Behind the motherboard of a workstation case, this part frames the port opening and seven card slots. 1,000 a year.

In mm, from the centre wall's board-side face (x), the slot plane and the underside (z):
- Port opening x 4.6 to 49, z 188.3 to 347.
- PCIe brackets, pitch 20.32; tabs bear at x 116.6. Tab screws M3, 5.55 behind the slot plane, the lowest at z 350.6. The brackets lie above their screws.
- Rear wall's inner face 16.6 behind the slot plane; its holes at x 68.6 (z 192, 332) and x 122.4 (z 356, 486).
- Three M3 screws arrive through the centre wall, 11.5 behind the slot plane, at z 195, 340 and 485, and need threads here.
- A 92 mm fan fills x 79 to 171 up to z 338.
- No open gap into the case.

The fan forces a step. Beside it the recess can only be as wide as the port opening needs; above it, the slots need their full width. I fold both widths from one sheet of galvanised steel DX51D, 1.2 mm thick. The lower part's foot ends 73.6 from the wall, 5 short of the fan.

Where the recess widens, a floor folded in from the ledge covers the step. It lies 3 mm above the fan. The folds alone don't close the case: they leave a slit 1.8 high and over 50 long between the floor and the slots' wall, and gaps of 2 to 3 mm at the floor's ends and the frame's corners. So aluminium tape, 15 wide, is stuck over all of these from the recess side, after coating and before the frame is fitted. Along the slots' wall and the ledge it rises 6 above the floor, because the lowest tab screw's collar begins at 6.3; the other 9 lie on the floor.

The slots have openings of 96 x 14 and drawn M3 collars on the ledge. An inside bend radius of 1 keeps the collars just over one thickness from the bend. Three more collars in the flange on the centre wall receive the screws from the other side, so no loose nuts are needed there.

Feet riveted to the rear wall take the plugs' push. The piece is punched, then bent on a narrow die, powder-coated and taped.

The model, in CadQuery:

```python
"""Board frame.

x = 0 is the centre wall's far face, so x is 1.2 more here than in the brief.
y = 0 is the slot plane, with +y to the rear; z = 0 is the case's underside.
"""

import cadquery as cq

DEPTH = 550
SHEET = 1.2  # steel, bent to an inside radius of FRAME_R
RIM, RIM_LINE = 12, 7  # a flange, and its row of rivets from the outside of the bend
CORNER = 3  # flanges stop this short of a corner
REAR = DEPTH / 2 - SHEET
RIVET_HOLE, SINK_D = 3.4, 6  # takes a DIN 7337 rivet of 3.2, or an M3 screw
M4_CLEAR = 4.5
COLLAR_H = 1.1
SHORT_STANDOFF = 8
GRILLE_HOLE = 5
PCB = 1.6
SLOT_PITCH = 20.32
SLOT_Y = 256
SLOT_OPEN = (96, 14)
SLOT_OPEN_MID = 58
BOARD_SLOTS = 7
COVER_W = 18.42
LEDGE_OVER_BOARD = 108.2
LEDGE_SCREW, FRAME_R = 5.55, 1  # a screw's collar from the slots' wall; a tight bend keeps it one thickness clear
FRAME_SCREW_Y, FRAME_SCREW_Z = 267.5, (195, 340, 485)
ATX_Z = 479
IO_SIZE, IO_FROM_A, IO_DROP = (44.45, 158.75), 131.98, 3.81
BOARD_LEDGE = SHORT_STANDOFF + PCB + LEDGE_OVER_BOARD
BOARD_SCREW_Z = [ATX_Z - 128.4 + SLOT_PITCH * i for i in range(BOARD_SLOTS)]
BOARD_FRAME_Z, IO_RETURN = (180, 344, 498), 64
PSU_SCREW = 4
SHEET_BREAK = 0.2  # the punch's roll-over on one face, and the burr brushed off the other
OPEN_HOLES = (3, PSU_SCREW, M4_CLEAR, GRILLE_HOLE)  # small holes that a finger meets, at a collar's rim too; those for rivets and clinched parts stay square
RELIEF = 5
FOOT_RIVETS = [(x - SHEET + RIM_LINE, z)
               for x, low, high in ((IO_RETURN, *BOARD_FRAME_Z[:2]), (BOARD_LEDGE, *BOARD_FRAME_Z[1:]))
               for z in (low + RIM, high - RIM)]


def folded(axis, corners, start, end, t=SHEET, r=SHEET):
    """Sheet bent round corners, with its metal on their left, from start to end along axis."""
    plane, way = {"X": ("YZ", 1), "Y": ("XZ", -1), "Z": ("XY", 1)}[axis]
    face = [cq.Vector(*corner) for corner in corners]
    lefts = [cq.Vector(a.y - b.y, b.x - a.x).normalized() * t for a, b in zip(face, face[1:])]
    back = [point + a + b for point, a, b in zip(face, [cq.Vector()] + lefts, lefts + [cq.Vector()])]
    section = cq.Sketch().polygon([*face, *back[::-1], face[0]])
    for a, b, *pair in zip(lefts, lefts[1:], face[1:], back[1:]):
        for corner, radius in zip(pair, (r + t, r) if a.cross(b).z > 0 else (r, r + t)):
            section = section.vertices(cq.selectors.NearestToPointSelector(corner.toTuple())).fillet(radius).reset()
    return cq.Workplane(plane).workplane(offset=way * start).placeSketch(section).extrude(way * (end - start))


def dressed(part, ease, t=SHEET):
    """A sheet with its cut edges broken by ease on both faces."""
    cut, broad = set(), set()
    for face in part.faces().vals():
        sides = face.Edges()
        narrow = 2 * face.Area() < t * sum(side.Length() for side in sides)
        (cut if narrow else broad).update(side.hashCode() for side in sides)
    rims = cut & broad
    raw = [side for side in part.edges().vals() if side.hashCode() in rims]
    raw = [side for side in raw if not side.IsClosed() or 2 * side.radius() > SINK_D or round(2 * side.radius(), 2) in OPEN_HOLES]
    return part.newObject(raw).chamfer(ease)


def collars(part, x, places, way):
    """Drawn collars, tapped M3, on the face at x that looks along way."""
    rings = cq.Workplane("YZ", origin=(x, 0, 0)).pushPoints(places).circle((3 + SHEET) / 2).extrude(way * COLLAR_H)
    bores = cq.Workplane("YZ", origin=(x - 2 * SHEET, 0, 0)).pushPoints(places).circle(1.5).extrude(4 * SHEET)
    return part.union(rings).cut(bores)


RECESS = REAR - SHEET - SLOT_Y  # from the slots' wall to the rear wall
LIP = RECESS - 0.3

low, step, high = BOARD_FRAME_Z
root = [(SHEET, LIP), (SHEET, 0)]
frame = folded("Z", root + [(IO_RETURN - CORNER, 0)], low + CORNER, high - CORNER, r=FRAME_R)
for x, start, end in ((IO_RETURN, low + CORNER, step - RELIEF), (BOARD_LEDGE, step, high - CORNER)):
    frame = frame.union(folded("Z", root + [(x, 0), (x, RECESS - SHEET), (x - SHEET + RIM, RECESS - SHEET)], start, end, r=FRAME_R))
frame = frame.union(folded("X", [(LIP, high), (0, high), (0, step)], SHEET + CORNER, BOARD_LEDGE - CORNER, r=FRAME_R))
frame = frame.union(folded("X", [(0, step), (0, low), (LIP, low)], SHEET + CORNER, IO_RETURN - CORNER, r=FRAME_R))

floor = step - CORNER  # folded in from the ledge, it covers the step where the recess widens; tape, not drawn, closes the gaps around it
frame = frame.union(folded("Y", [(IO_RETURN, floor), (BOARD_LEDGE, floor), (BOARD_LEDGE, step + RIM)], CORNER, RECESS - CORNER, r=FRAME_R))
frame = frame.union(
    cq.Workplane("XY", origin=(IO_RETURN - SHEET, SHEET, floor))
    .box(BOARD_LEDGE - CORNER - RELIEF - IO_RETURN + SHEET, LIP - SHEET, SHEET, centered=False)
)

frame = frame.cut(
    cq.Workplane("XZ")
    .pushPoints([(BOARD_LEDGE - SLOT_OPEN_MID, z + COVER_W / 2) for z in BOARD_SCREW_Z])
    .rect(*SLOT_OPEN)
    .extrude(-SHEET)
)
frame = frame.cut(
    cq.Workplane("XZ")
    .moveTo(SHORT_STANDOFF + PCB - IO_DROP, ATX_Z - IO_FROM_A - IO_SIZE[1])
    .rect(*IO_SIZE, centered=False)
    .extrude(-SHEET)
)

frame = collars(frame, BOARD_LEDGE - SHEET, [(LEDGE_SCREW, z) for z in BOARD_SCREW_Z], -1)
frame = collars(frame, 2 * SHEET, [(FRAME_SCREW_Y - SLOT_Y, z) for z in FRAME_SCREW_Z], 1)
frame = frame.cut(
    cq.Workplane("XZ", origin=(0, RECESS, 0))
    .pushPoints(FOOT_RIVETS)
    .circle(RIVET_HOLE / 2)
    .extrude(2 * SHEET)
)

result = dressed(frame, SHEET_BREAK)
```
